- A small raised platform on top of a hobby quadcopter. It carries the receiver, the compass and other light equipment, 4 N at most.
- It rests on four posts with M3 threads on a 50 mm square centred on the platform. Button screws with 5.7 mm heads come from above.
- Owners fix their own equipment, so both a broad strap and thin cable ties must find a hold in several places.
- The propellers sweep to within 90 mm of the centre, close to this height.
- Every gram counts. It works outdoors, in damp and sun.
- 1,500 are needed a year.

With 4 N over a 50 mm span, strength is easy, and the sheet can be opened up freely. I use 1.6 mm carbon-epoxy sheet, routed to shape.

The deck is 56 mm square, 3 mm beyond the post centres, which just covers the screw heads. Its corners are rounded about those centres, and it stays far inside the propellers.

Two slots, 3 × 37 mm, take a strap. Eight narrow slots for cable ties are 1.6 mm wide, as wide as the smallest cutter. An eye in the middle and four triangles round it take out more weight.

The weakest line runs through the centre, where about 18 mm of sheet is left. There, 4 N × 50 mm / 4 gives 50 N mm, or about 7 MPa.

CAD program (build123d, mm):

```python
"""Deck."""

from build123d import *

M3_CLEAR = 3.3
SHEET = 1.6
STRAP_W = 3
WINDOW_ROUND = 0.8
DECK, POST_PITCH = 56, 50
TIE_W = 1.6
DECK_STRAP_X, DECK_STRAP_L = 22.2, 37
DECK_TIE_X, DECK_TIE_Y, DECK_TIE_L, DECK_HOLE = 12.7, 22.6, 16, 2.5
DECK_RAY_R, DECK_RAY_L = 15.7, 13.5
DECK_GUSSET = [(9, 0), (18, -9), (18, 9)]
DECK_EYE_L, DECK_EYE_W, DECK_EYE_ROUND = 17, 8, 2.5

with BuildSketch() as gusset:
    Polygon(*DECK_GUSSET, align=None)
    fillet(gusset.vertices(), WINDOW_ROUND)
with BuildSketch() as eye:
    with BuildLine():
        for side in (1, -1):
            ThreePointArc((-DECK_EYE_L / 2, 0), (0, side * DECK_EYE_W / 2), (DECK_EYE_L / 2, 0))
    make_face()
    fillet(eye.vertices(), DECK_EYE_ROUND)
with BuildPart() as deck:
    with BuildSketch():
        RectangleRounded(DECK, DECK, (DECK - POST_PITCH) / 2)
        add(eye.sketch, mode=Mode.SUBTRACT)
        with PolarLocations(0, 4):
            add(gusset.sketch, mode=Mode.SUBTRACT)
        with PolarLocations(DECK_RAY_R, 4, 45):
            SlotOverall(DECK_RAY_L, TIE_W, mode=Mode.SUBTRACT)  # as wide as the smallest cutter
        with GridLocations(2 * DECK_TIE_X, 2 * DECK_TIE_Y, 2, 2):
            SlotOverall(DECK_TIE_L, TIE_W, mode=Mode.SUBTRACT)
        with PolarLocations(DECK_STRAP_X, 2):
            SlotOverall(DECK_STRAP_L, STRAP_W, rotation=90, mode=Mode.SUBTRACT)
    extrude(amount=SHEET)
    with PolarLocations(DECK_TIE_Y, 2, 90):
        Hole(DECK_HOLE / 2)
    with GridLocations(POST_PITCH, POST_PITCH, 2, 2):
        Hole(M3_CLEAR / 2)

result = deck.part
```
